Between a pump's housing and its high-pressure head we need a spacer in which liquid rinses the piston behind the main seal.

Distances run forward from the housing's face along the piston, which is 6.35 mm and strokes 8. The housing has a 28 mm bore and two M6 threads, 39 apart, left and right. The head, 50 mm across, seats at 32; its 17.95 mm pilot comes back 2.9 mm, with an 18 x 1.5 O-ring round it. A second spacer and head stand alongside, 52 mm from axis to axis. A backup ring, 11 mm outside, lies from 27 to 30, and 414 bar presses it backward with 2.6 kN. The return spring, 20 mm outside, bears on a 22 mm washer whose far face is at 17.5.

Fit a second lip seal, 11 x 3, and two M5 hose barbs, above and below. Whatever passes that seal must drip out at the bottom. 1,000 a year.

The 2.6 kN rests on a shoulder between 11 and 8 mm diameter, 45 mm², so 58 MPa. Plastic would creep under that, and water and solvent wet the piece, so it is turned from stainless 316, drilled and passivated.

A 27.95 mm spigot centres it in the housing, and an 18 mm counterbore centres the head. The gland is 1.15 mm deep, which squeezes the O-ring by 23%.

The spring's pocket is 22.5 mm wide and ends at 17.5. The second seal sits in its floor. From there to the backup ring an 8 mm bore leaves the rinse chamber round the piston, fed by 2 mm holes from the two barbs.

Leakage past the second seal collects in the spring's pocket, so 3 mm holes lead out of it above and below. The body then drains whichever way up it is fitted. Two 6.6 mm holes pass the head's screws.

The part in CadQuery (millimetres):

```python
"""Rinse body."""

import cadquery as cq

PITCH = {3: 0.5, 4: 0.7, 5: 0.8, 6: 1.0, 8: 1.0, 10: 1.0, 12: 1.0, 14: 1.5, 4.83: 0.794}
CLEAR = {2.9: 3.4, 3: 3.4, 4: 4.5, 5: 5.5, 6: 6.6}
BUSH_OD = 28
SEAL_OD = 11
BACKUP_W = 3
HEAD_D = 50
HEAD_BOLT = 19.5
HEAD_PILOT = 18
RINSE_L, RINSE_POCKET, RINSE_PORT, RINSE_BORE, PILOT_L = 32, 17.5, 23.5, 2, 3
RINSE_WEEP = 3
RINSE_WEEP_Z = 9
GLAND_D = 22.2
GLAND_H = 1.15
BARB = 5
BARB_THREAD = 5


def core_size(d):
    return round(d - PITCH[d] + 0.02, 1)


def tapped(d, mouth, way, depth):
    """Blind threads, drilled three pitches deeper."""
    plane = cq.Workplane("XZ", origin=mouth)
    thread = plane.circle(d / 2).extrude(way * depth)
    core = plane.circle(core_size(d) / 2).extrude(way * (depth + 3 * PITCH[d]), combine=False)
    return thread.union(core)


def lathed(outside, inside):
    """Revolves an outer profile and a bore, both given with z rising."""
    points = [(d / 2, z) for d, z in outside + inside[::-1]]
    return cq.Workplane("XZ").polyline(points).close().revolve(360, (0, 0, 0), (0, 1, 0))


RINSE_PROFILE = ([(BUSH_OD - 1.05, -3), (BUSH_OD - 0.05, -2.5), (BUSH_OD - 0.05, 0), (HEAD_D - 1, 0), (HEAD_D, 0.5), (HEAD_D, RINSE_L - 0.5), (HEAD_D - 1, RINSE_L)],
                 [(23.5, -3), (22.5, -2.5), (22.5, RINSE_POCKET), (SEAL_OD, RINSE_POCKET), (SEAL_OD, RINSE_POCKET + BACKUP_W), (8, RINSE_POCKET + BACKUP_W), (8, RINSE_L - 2 - BACKUP_W),
                  (SEAL_OD, RINSE_L - 2 - BACKUP_W), (SEAL_OD, RINSE_L - PILOT_L), (HEAD_PILOT, RINSE_L - PILOT_L), (HEAD_PILOT, RINSE_L - GLAND_H), (GLAND_D, RINSE_L - GLAND_H), (GLAND_D, RINSE_L)])


def make_rinse_body():
    """The spring's pocket weeps whichever way up it is fitted."""
    body = lathed(*RINSE_PROFILE)
    bolts = (
        cq.Workplane("XY")
        .pushPoints([(-HEAD_BOLT, 0), (HEAD_BOLT, 0)])
        .circle(CLEAR[6] / 2)
        .extrude(RINSE_L)
    )
    body = body.cut(bolts)
    for way in (1, -1):
        body = body.cut(tapped(BARB, (0, way * HEAD_D / 2, RINSE_PORT), way, BARB_THREAD + 1))
    for d, z in ((RINSE_BORE, RINSE_PORT), (RINSE_WEEP, RINSE_WEEP_Z)):
        body = body.cut(cq.Workplane("XZ", origin=(0, 0, z)).circle(d / 2).extrude(HEAD_D / 2, both=True))
    return body


result = make_rinse_body()
```
